- Joins a robot's wheel to its shaft; the same hub serves all four wheels, 2,000 a year.
- Datum: the hub's inner face. A sleeve presses on it, 16 mm across at the rear wheels and 26 at the front.
- Shaft: 12 mm, ending at 18 mm. A key 4 mm wide and 16 long stands 1.5 mm proud of it, from 0.5 to 16.5.
- A 17 mm washer and an M5 screw in the shaft's end clamp the hub.
- Wheel: its web lies at 11 to 15 mm, with a 20 mm bore and five 4.5 mm holes on a 28 mm circle, for M4 x 12 screws from outside. On the hub's side the wheel's hollow is 36.4 mm across at the web.
- The wheel must come off with the hub left in place.
- Peak torque is 12.5 N·m.

The wheel should run true, so bore and pilot are turned and reamed in one chucking, from 6061 bar. The keyway is broached afterwards.

A 36 mm flange fills the wheel's hollow with 0.2 mm to spare all round. It is 11 mm thick, which puts the web in its place and gives each M4 screw 8 mm of thread. The threads are in the hub, so no nuts are needed behind the wheel.

The pilot, 19.95 mm in the wheel's 20 mm bore, is 8 mm long. It passes the 4 mm web and stands 4 mm beyond it, so the washer clamps the hub and never the wheel. It also ends 1 mm past the shaft.

At peak torque the key presses with 12.5 / 0.006 = 2.1 kN on 1.5 x 12 mm, or 116 MPa. The aluminium holds that, so steel isn't needed.

The part in OpenSCAD (millimetres):

```openscad
// Hub.

$fn = 96;

LEAD_IN = 0.5;
eps = 0.01;

HUB_FLANGE = [36, 11];
HUB_PILOT = [19.95, 8];
HUB_L = HUB_FLANGE[1] + HUB_PILOT[1];
HUB_BORE = 12.02;
HUB_KEY = [4, 16, 2.5];
KEYWAY_TO = 7.8;
SPOKES = 5;
WHEEL_PCD = 28;
WHEEL_SCREW = 4;

// A cylinder standing on z = 0, its top edge chamfered.
module boss(d, h) {
    rotate_extrude()
        polygon([
            [0, 0],
            [d / 2, 0],
            [d / 2, h - LEAD_IN],
            [d / 2 - LEAD_IN, h],
            [0, h]
        ]);
}

// A through bore with its lead-in, entering from z = 0.
module seat(d, depth) {
    translate([0, 0, -eps]) {
        cylinder(d = d, h = depth + 2 * eps);
        cylinder(r1 = d / 2 + LEAD_IN + eps, r2 = d / 2 - LEAD_IN, h = 2 * LEAD_IN + eps);
    }
}

module wheel_screws() {
    for (k = [0 : SPOKES - 1])
        rotate([0, 0, 360 * (k + 0.5) / SPOKES])
            translate([WHEEL_PCD / 2, 0, -eps])
                cylinder(d = WHEEL_SCREW, h = HUB_FLANGE[1] + 2 * eps);
}

module hub() {
    difference() {
        union() {
            boss(HUB_PILOT[0], HUB_L);
            boss(HUB_FLANGE[0], HUB_FLANGE[1]);
        }
        wheel_screws();
        seat(HUB_BORE, HUB_L);
        // keyway
        translate([0, -HUB_KEY[0] / 2, -eps])
            cube([KEYWAY_TO, HUB_KEY[0], HUB_L + 2 * eps]);
    }
}

hub();
```
